- Outer side plate of a stand that turns heavy pipe on two powered rollers; it carries one end of both axles.
- Datum: y = 0 in the middle of the stand, z = 0 on top of the base.
- Base: four slots 16.2 × 6.55 mm through 7.94 mm plate, at y = ±92 and ±185.
- Axles: 25 mm, at (±130, 237.6) or moved to (±177, 167). Their 29 mm heads seat on the outer face.
- A 130 mm drive wheel centred at (0, 100.1) is fitted through this plate.
- A cover is held by M4 screws at (±81, 17) and (±81, 169).
- The lowest work is 350 mm across, centred at (0, 409.2); keep 5 mm clear.
- Load: 4.25 kN at each upper axle, nearly all outward along y; 0.7 kN of it comes from the drive wheel, which is pressed against the rollers.
- Workshop with spatter; 1,000 a year.

The load lies in the plate's own plane, so one sheet of 6.35 mm S235 is enough. The axles pull on the 60 mm bridge between arch and saddle, 41.6 mm above its middle: 4,250 / (60 × 6.35) + 6 × 4,250 × 41.6 / (6.35 × 60²) = 58 MPa. I laser the blank and bend both ends outward by 30 mm, which stiffens the plate sideways without welded ribs. The bends start at y = 196, and the axle heads end at 191.5, so they still seat flat.

An arch 140 wide and 166 high lets the drive wheel through, with 0.9 mm over its top and about 5 at its sides. The top edge is cut to a saddle 39 deep. Its floor lies at z = 226, and the lowest work reaches down to 234, which leaves 8. About 15 mm of metal remains above the upper axle holes. Four tenons, 16 long and 6 high, drop into the base's slots and place the plate for welding. The axle holes are reamed after bending, together with the opposite plate's.

The model, in FreeCAD:

```python
"""Nip upright."""

from math import cos, pi, radians, sin, sqrt

import FreeCAD as App
import Part
from FreeCAD import Vector

BASE_T = 7.94
UPRIGHT_T = 6.35
DECK = 2 * BASE_T  # from the floor to the top of the base, which stands on pads; DRIVE_Z, INNER_Z and OUTER_Z also count from the floor
UPRIGHT_L = 420
UPRIGHT_H = 265
UPRIGHT_R = 7.6  # inside bend radius
UPRIGHT_K = 0.43  # the bend's neutral layer
FLANGE_W = 30
FLANGE_H = 234
CREST_L = 350  # over the two flat crests
SADDLE_L = 240
SADDLE_DEPTH = 39
SADDLE_R = SADDLE_L**2 / (8 * SADDLE_DEPTH) + SADDLE_DEPTH / 2
ARCH_W = 140
ARCH_H = 166
WELD_LEG = 5
TACK_Y = (92, 185)  # between the uprights
TACKS = [s * y for s in (-1, 1) for y in TACK_Y]
TENON_L = 16  # under each tack, in a slot of the base
TENON_H = 6
WHEEL_D = 250
AXLE_D = 25
DRIVE_Z = 116
FRICTION_D = 130
TYRE_SQUEEZE = 0.8  # 0.65 to 0.85 as set: 1.1 to 2 kN at each tyre of 90 Shore A
INNER_Y = 130
OUTER_Y = 177
AXLE_ARC = (WHEEL_D + FRICTION_D) / 2 - TYRE_SQUEEZE
INNER_Z = DRIVE_Z + sqrt(AXLE_ARC**2 - INNER_Y**2)
OUTER_Z = DRIVE_Z + sqrt(AXLE_ARC**2 - OUTER_Y**2)
AXLE_HOLES = [(s * y, z - DECK) for s in (-1, 1) for y, z in ((INNER_Y, INNER_Z), (OUTER_Y, OUTER_Z))]
GUARD_M = 4
NIP_GUARD_W = 180
NIP_GUARD_H = 170
NIP_GUARD_GAP = 3  # to base and welds; no fingertip passes, ISO 13857
NIP_GUARD_Z = WELD_LEG + NIP_GUARD_GAP + NIP_GUARD_H / 2  # above the base
NIP_GUARD_EDGE = 9
NIP_SCREWS = [(u * (NIP_GUARD_W / 2 - NIP_GUARD_EDGE), NIP_GUARD_Z + v * (NIP_GUARD_H / 2 - NIP_GUARD_EDGE)) for u in (-1, 1) for v in (-1, 1)]


def circles(d, *centres):
    """Drawn in y and z, extruded toward +x."""
    return [Part.makeCylinder(d / 2, UPRIGHT_T, Vector(0, y, z), Vector(1, 0, 0)) for y, z in centres]


def make_upright():
    """The face toward the wheels lies on x = 0, and both ends are bent toward +x."""
    end, bend = UPRIGHT_L / 2, UPRIGHT_R + UPRIGHT_T
    flat_end, above = end - bend, UPRIGHT_H + 10
    round_bend = pi / 2 * (UPRIGHT_R + UPRIGHT_K * UPRIGHT_T)
    drop = (UPRIGHT_H - FLANGE_H) * round_bend / (flat_end - CREST_L / 2 + round_bend)  # the shoulder's slope runs on round the bend
    centre = Vector(bend, flat_end, 0)
    diagonal = Vector(-sqrt(0.5), sqrt(0.5), 0)

    # half of the folded sheet
    p1 = Vector(FLANGE_W, end, 0)
    p2 = Vector(bend, end, 0)
    p3 = Vector(0, flat_end, 0)
    p4 = Vector(0, 0, 0)
    p5 = Vector(UPRIGHT_T, 0, 0)
    p6 = Vector(UPRIGHT_T, flat_end, 0)
    p7 = Vector(bend, end - UPRIGHT_T, 0)
    p8 = Vector(FLANGE_W, end - UPRIGHT_T, 0)
    section = Part.Wire([
        Part.LineSegment(p1, p2).toShape(),
        Part.Arc(p2, centre + diagonal * bend, p3).toShape(),
        Part.LineSegment(p3, p4).toShape(),
        Part.LineSegment(p4, p5).toShape(),
        Part.LineSegment(p5, p6).toShape(),
        Part.Arc(p6, centre + diagonal * UPRIGHT_R, p7).toShape(),
        Part.LineSegment(p7, p8).toShape(),
        Part.LineSegment(p8, p1).toShape(),
    ])
    half = Part.Face(section).extrude(Vector(0, 0, UPRIGHT_H))

    # shoulder: on the flat, round the bend and along the flange
    slope = Part.makePolygon([
        Vector(0, CREST_L / 2, UPRIGHT_H),
        Vector(0, flat_end, FLANGE_H + drop),
        Vector(0, flat_end, UPRIGHT_H),
        Vector(0, CREST_L / 2, UPRIGHT_H),
    ])
    half = half.cut(Part.Face(slope).extrude(Vector(UPRIGHT_T, 0, 0)))
    fan = []
    for a in range(0, 91, 15):
        way = Vector(-cos(radians(a)), sin(radians(a)), 0)
        near, far = centre + way * (UPRIGHT_R / 2), centre + way * (bend + 3)
        low, high = Vector(0, 0, FLANGE_H + drop * (1 - a / 90)), Vector(0, 0, above)
        fan.append(Part.makePolygon([near + low, far + low, far + high, near + high, near + low]))
    half = half.cut(Part.makeLoft(fan, True, False, False, 8))
    half = half.cut(Part.makeBox(FLANGE_W, bend, above - FLANGE_H, Vector(bend, flat_end, FLANGE_H)))

    upright = half.fuse(half.mirror(Vector(0, 0, 0), Vector(0, 1, 0))).removeSplitter()

    upright = upright.cut(circles(2 * SADDLE_R, (0, UPRIGHT_H - SADDLE_DEPTH + SADDLE_R))[0])

    r, spring = ARCH_W / 2, ARCH_H - ARCH_W / 2
    a1, a2 = Vector(0, -r, -1), Vector(0, -r, spring)
    a3, a4 = Vector(0, r, spring), Vector(0, r, -1)
    arch = Part.Wire([
        Part.LineSegment(a1, a2).toShape(),
        Part.Arc(a2, Vector(0, 0, ARCH_H), a3).toShape(),
        Part.LineSegment(a3, a4).toShape(),
        Part.LineSegment(a4, a1).toShape(),
    ])
    upright = upright.cut(Part.Face(arch).extrude(Vector(UPRIGHT_T, 0, 0)))

    upright = upright.cut(circles(AXLE_D, *AXLE_HOLES))
    tenons = [Part.makeBox(UPRIGHT_T, TENON_L, TENON_H, Vector(0, y - TENON_L / 2, -TENON_H)) for y in TACKS]
    return upright.multiFuse(tenons).removeSplitter()


upright = make_upright()
upright = upright.cut(circles(GUARD_M, *NIP_SCREWS))

result = upright.removeSplitter()
Part.show(result)
```
